Please design the grip that tightens a table clamp by hand. It is fixed for good to the lower end of a 10 mm steel clamp screw, whose last 20 mm is knurled.

The user turns it from below, often with wet hands, and must reach 5 N m without a tool. The screw's axis is 45.5 mm from the face of the clamp's upright, and the grip can come level with that upright on thin boards, so fingers need room between them. Below the screw the space is free.

It gets knocked in car boots and wiped with disinfectant. One per clamp, 3,000 a year.

At 64 mm across, 5 N m takes a couple of 78 N at the rim, which a hand can give. The 32 mm radius leaves 13.5 mm for fingers beside the upright. Ten shallow flutes, 1.5 mm deep, stop wet fingers from slipping.

Glass-filled PA6 is moulded straight over the screw. The plastic fills the knurl, so there is no joint to work loose. Over 20 mm of knurl, 5 N m is about 1.6 MPa of shear.

A solid wheel would sink and cool slowly, so it is a 2.5 mm shell, open on the side towards the clamp, with five 1.5 mm ribs from hub to rim. The sides have 2° of draft.

That open side faces up in use, and without drains the five bays between the ribs would hold water and disinfectant up to 17 mm deep. So each bay has a 6 mm hole through its floor, 1 mm from the hub, where the floor lies lowest. A 4 mm hole would clog sooner with hair, and surface tension could hold 7 mm of clean water in and above it. At 6 mm that is 5 mm, half of it within the hole, so up to 2.5 mm can stay in a bay until it dries or is shaken out. The 45 mm of floor left between the holes carries 5 N m at about 4 MPa of shear.

The wheel is 20 mm high and keeps 4 mm of plastic over the screw's end. That leaves 16 mm of knurl inside, so the hub stands 4 mm proud to cover the rest.

The part in FreeCAD (millimetres):

```python
"""Handwheel, drawn upside down: the clamp is towards -z, and the screw's lower end is at z = 16."""

import FreeCAD as App
import Part
from FreeCAD import Vector
from math import acos, asin, degrees, radians, sin, tan

CLAMP_D = 10
CLAMP_CHAMFER = 1
KNURL_L = 20
HANDWHEEL = (32, 15, 5, 10, 8, 1.5, 6)
KNOB_WALL, KNOB_EDGE, KNOB_DRAFT, RIB_T = 2.5, 3.2, 2, 1.5  # hollow underside
HUB_D = {10: (15, 16), 8: (15, 21), 6: (12, 15)}  # by thread: at its end and at its root
HUB_OUT = {10: 4, 8: 4, 6: 0}
DRAIN_D, DRAIN_R = 6, 12  # 1 mm clear of the hub's root

ORIGIN, UP = Vector(0, 0, 0), Vector(0, 0, 1)


def polar(radius, angle, z=0):
    """The point at a radius and an angle in degrees about the z axis."""
    return App.Rotation(UP, angle).multVec(Vector(radius, 0, z))


def knob_form(knob, inset):
    """A fluted, domed body that stands on z = 0."""
    r, skirt, dome, flutes, flute_r, flute_depth, lobe_r = knob
    height, sphere_r = skirt + dome, (r**2 + dome**2) / (2 * dome)
    # the triangle between the axis, a flute's centre and the centre of a lobe's rounded corner
    flute_x, corner_x, reach = r + flute_r - flute_depth, r - lobe_r, flute_r + lobe_r
    at_axis = degrees(acos((flute_x**2 + corner_x**2 - reach**2) / (2 * flute_x * corner_x)))
    at_flute = degrees(asin(corner_x * sin(radians(at_axis)) / reach))
    outlines = []
    for z in (0, height):
        less = inset + z * tan(radians(KNOB_DRAFT))
        edges = []
        for i in range(flutes):
            a = i * 360 / flutes
            start, end = a - at_axis, a + at_axis
            edges += [
                Part.makeCircle(lobe_r - less, polar(corner_x, start, z), UP, start, a + at_flute),
                Part.makeCircle(
                    flute_r + less, polar(flute_x, a, z), UP, a + 180 - at_flute, a + 180 + at_flute
                ),
                Part.makeCircle(lobe_r - less, polar(corner_x, end, z), UP, a - at_flute, end),
                Part.makeCircle(r - less, Vector(0, 0, z), UP, end, start + 360 / flutes),
            ]
        outlines.append(Part.Wire(edges))
    # the sphere lies on its side, which keeps its seam and poles off the dome
    ball = Part.makeSphere(sphere_r - inset).rotated(ORIGIN, Vector(1, 0, 0), 90)
    ball = ball.translated(Vector(0, 0, height - sphere_r))
    body = Part.makeLoft(outlines, True, True).common(ball)
    top = [f for f in body.Faces if isinstance(f.Surface, Part.Sphere)][0]
    return body.makeFillet(KNOB_EDGE - inset, top.Edges)


def rib_section(length, width, z):
    """A rectangle centred on x = r / 2."""
    x0, x1, y = (r - length) / 2, (r + length) / 2, width / 2
    corners = [Vector(x0, -y, z), Vector(x1, -y, z), Vector(x1, y, z), Vector(x0, y, z)]
    return Part.makePolygon(corners + corners[:1])


knob = HANDWHEEL
thread = 10

r, skirt, dome, flutes = knob[:4]
inside = skirt + dome - KNOB_WALL

rib_draft = 2 * (inside - 1) * tan(radians(0.75))
rib = Part.makeLoft(
    [rib_section(r, RIB_T, inside), rib_section(r - rib_draft, RIB_T - rib_draft, 1)], True
).translated(Vector(HUB_D[thread][0] / 4, 0, 0))
rib_count = flutes if flutes < 8 else flutes // 2
ribs = [rib.rotated(ORIGIN, UP, 180 / flutes + i * 360 / rib_count) for i in range(rib_count)]
room = knob_form(knob, KNOB_WALL).cut(ribs)

hub = Part.makeCone(
    HUB_D[thread][0] / 2,
    HUB_D[thread][1] / 2,
    HUB_OUT[thread] + inside,
    Vector(0, 0, -HUB_OUT[thread]),
)

# the seat of the M10 clamp screw, knurled where the handwheel grips it
steel = Part.makeCylinder(CLAMP_D / 2, KNURL_L, Vector(0, 0, -HUB_OUT[thread]))
steel_end = max(steel.Edges, key=lambda e: e.CenterOfMass.z)
steel = steel.makeChamfer(CLAMP_CHAMFER, [steel_end])

# a drain through the floor of each bay, midway between its ribs
drain_count = flutes // 2
drains = [
    Part.makeCylinder(
        DRAIN_D / 2, skirt + dome, polar(DRAIN_R, 540 / flutes + i * 360 / drain_count)
    )
    for i in range(drain_count)
]

result = knob_form(knob, 0).cut(room).fuse(hub).cut(steel).cut(drains).removeSplitter()
Part.show(result)
```
